This insulating wall stands in the oil between the 400 V and the 10 kV winding on one transformer limb. The inner winding is round, 167 mm in radius, except on one side, where two connection bars push it out to a flat 90 mm wide at 191 mm from the axis. The outer winding follows the same outline 12 mm further out. Oil must rise on both sides of the wall, in channels at least 4 mm wide held open by sticks. The coils are clamped over a height of 740 mm, of which the conductors fill the middle 720 mm inside and 700 mm outside. The gap has to pass a 75 kV impulse test at up to 100 C. We make 600 limbs a year.

Oil alone in a 12 mm gap can break down along one chain of fibres or bubbles. A solid wall in the middle stops such a chain, so I put 2 mm of wound paper there and leave 5 of oil on either side.

The wall follows the inner winding's outline at a constant distance: 172 to 174 in radius, and 196 to 198 from the axis over the bars. A round tube that cleared the bars would need a radius of about 200, and would push the outer winding away all round.

It is wound in place over the sticks, which gives it the bulge without a former of its own. But taut paper runs straight from stick to stick. The inner sticks as now planned are 8 wide and stand 30 degrees apart on the round part, where the paper would dip 172 x (1 - cos 13.7) = 4.9 and leave only 0.1 of the 5 mm channel. It would also touch the corners of the bars, as the two sticks on the flat stand 30 either side of its middle. Before the wall is wound, the inner sticks must change. On the round part there must be one more midway between each two, and all of them 12 wide: that cuts the dip to 172 x (1 - cos 5.5) = 0.8 and leaves 4.2, or 4.0 at the 0.2 thick tapes that carry the sticks. The two on the flat must stand out 2 past the bars' edges, as flush with them they would leave only 5 x cos 45 = 3.5 at the corners. The sticks outside the wall must change alike, those on the flat to 5 past the edges, or the taut outer winding would narrow its own channel in the same way and press the wall in between the inner sticks. The height is the full 740. It therefore stands 10 past the inner conductor and 20 past the outer one at each end, and a discharge along its surface has to creep 10 + 2 + 20 = 32 round the edge.

The part in FreeCAD (millimetres):

```python
"""Barrier tube."""

from math import acos, atan2, cos, degrees, hypot, radians, sin
import FreeCAD as App
import Part
from FreeCAD import Vector

COIL_H = 740
DUCT = 5
CORE_TUBE = (132, 134)
LV_OUTER = (153, 167)
BARRIER = (172, 174)
BAR_W, BAR_T = 80, 12


def polar(r, angle):
    return Vector(r * cos(radians(angle)), r * sin(radians(angle)), 0)


def bulge_of(bars):
    """The round former under one or two LV bars, the reach and half width of the flat over them, and the lean of the flanks beside it."""
    former = (CORE_TUBE[0], LV_OUTER[1])[bars - 1]
    reach, flat = former + bars * BAR_T, BAR_W / 2 + (bars - 1) * DUCT
    return former, reach, flat, degrees(atan2(flat, reach) + acos(former / hypot(reach, flat)))


def coil_plan(r, bars):
    """The outline at that radius, outside the former, which bulges toward -x over one or two LV bars."""
    former, reach, flat, lean = bulge_of(bars)
    corner_r = r - former
    top, bottom = Vector(-reach, flat, 0), Vector(-reach, -flat, 0)

    # The flanks are tangent to the round part and to the rounded corners
    p1 = polar(r, 180 - lean)
    p2 = top + polar(corner_r, 180 - lean)
    p3 = top + Vector(-corner_r, 0, 0)
    p4 = bottom + Vector(-corner_r, 0, 0)
    p5 = bottom + polar(corner_r, 180 + lean)
    p6 = polar(r, 180 + lean)

    edges = [
        Part.LineSegment(p1, p2).toShape(),
        Part.Arc(p2, top + polar(corner_r, 180 - lean / 2), p3).toShape(),
        Part.LineSegment(p3, p4).toShape(),
        Part.Arc(p4, bottom + polar(corner_r, 180 + lean / 2), p5).toShape(),
        Part.LineSegment(p5, p6).toShape(),
        Part.Arc(p6, Vector(r, 0, 0), p1).toShape(),
    ]
    return Part.Face(Part.Wire(edges))


radii = BARRIER
bars = 2
h = COIL_H

outer = coil_plan(radii[1], bars).extrude(Vector(0, 0, h))
inner = coil_plan(radii[0], bars).extrude(Vector(0, 0, h))

result = outer.cut(inner)
Part.show(result)
```
